A carriage is pulled along by an open toothed belt, and this part ties the belt's two ends to it. Both ends lie in a bought toothed plate, 30 long and 6 high, and must be squeezed into it.

Datum: y from the plate's toothed face towards your part, z up from the beam below, x from the middle.

- Toothed plate: M3 threads at x ±3, z 4.5.
- Belt: 0.64 mm thick above its teeth.
- Carriage plate: underside at z 16. M3 screws come down at x ±10.5, y 4.55, and reach 5.5 mm below it.
- A fixed guard, a sheet at z 10 to 11.2, has a slot 10 mm wide, centred on y 4.55, through which your part travels.

The belt pulls with up to 54 N along x and is tensioned to 30 N. Your part must not rub on the beam. 2,000 a year.

The part is a plain block of 6061-T6, 30 x 8 x 15.5 mm, sawn from bar, faced, drilled and tapped. It hangs from the carriage plate and clears the beam by 0.5 mm. At 8 mm thick it has 1 mm each side in the guard's slot.

Its face stands 0.55 mm from the toothed plate. The belt's back is 0.64 mm thick, so the two screws press it by 0.09 mm, and the teeth can't climb out. The screws pass through 3.4 mm holes in the block into the plate's own threads.

The pull acts 11.5 mm below the carriage plate: 54 x 11.5 = 620 N mm, or about 30 N on each anchor screw at 21 mm pitch. That is little for M3 in aluminium. The threads are 7 mm deep, more than the screws reach.

The model, in CadQuery:

```python
"""X belt clamp. z = 0 is its underside, 0.5 above the beam."""

import math
import cadquery as cq

BOTH = (-1, 1)
PITCH = {3: 0.5, 4: 0.7, 5: 0.8, 6: 1, 8: 1.25}
TAP_DRILL = {3: 2.5, 4: 3.3, 5: 4.2, 6: 5, 8: 6.8}
CLEAR = {3: 3.4, 4: 4.5, 5: 5.5, 6: 6.6}
DRILL_POINT = 140
BLOCK_H = 16
BELT_Z = 4.5
GRIP_L = 30
GRIP_PITCH = 6
GRIP_THREAD = 7
GRIP_Z = 0.5
GRIP_GAP = 0.55
GRIP_HOLES = [(s * GRIP_PITCH / 2, BELT_Z - GRIP_Z) for s in BOTH]
X_GRIP_T, X_GRIP_H, X_ANCHOR_PITCH = 8, BLOCK_H - GRIP_Z, 21


def section(*points):
    """Half the section of a turned piece, as (radius, z)."""
    return cq.Workplane("XZ").polyline(points).close()


def tapped(d, depth):
    """A blind tapped hole down from z = 0, drilled three pitches deeper."""
    r, floor = TAP_DRILL[d] / 2, depth + 3 * PITCH[d]
    half = section((0, 0), (d / 2, 0), (d / 2, -depth), (r, -depth), (r, -floor), (0, -floor - drill_tip(2 * r)))
    return half.revolve(360, (0, 0, 0), (0, 1, 0))


def drill_tip(d):
    return d / 2 / math.tan(math.radians(DRILL_POINT / 2))


clamp = (
    cq.Workplane("XZ", origin=(0, GRIP_GAP, 0))
    .moveTo(0, X_GRIP_H / 2)
    .rect(GRIP_L, X_GRIP_H)
    .pushPoints(GRIP_HOLES)
    .circle(CLEAR[3] / 2)
    .extrude(-X_GRIP_T)
)
for s in BOTH:
    clamp = clamp.cut(
        tapped(3, GRIP_THREAD).translate((s * X_ANCHOR_PITCH / 2, GRIP_GAP + X_GRIP_T / 2, X_GRIP_H))
    )

result = clamp
```
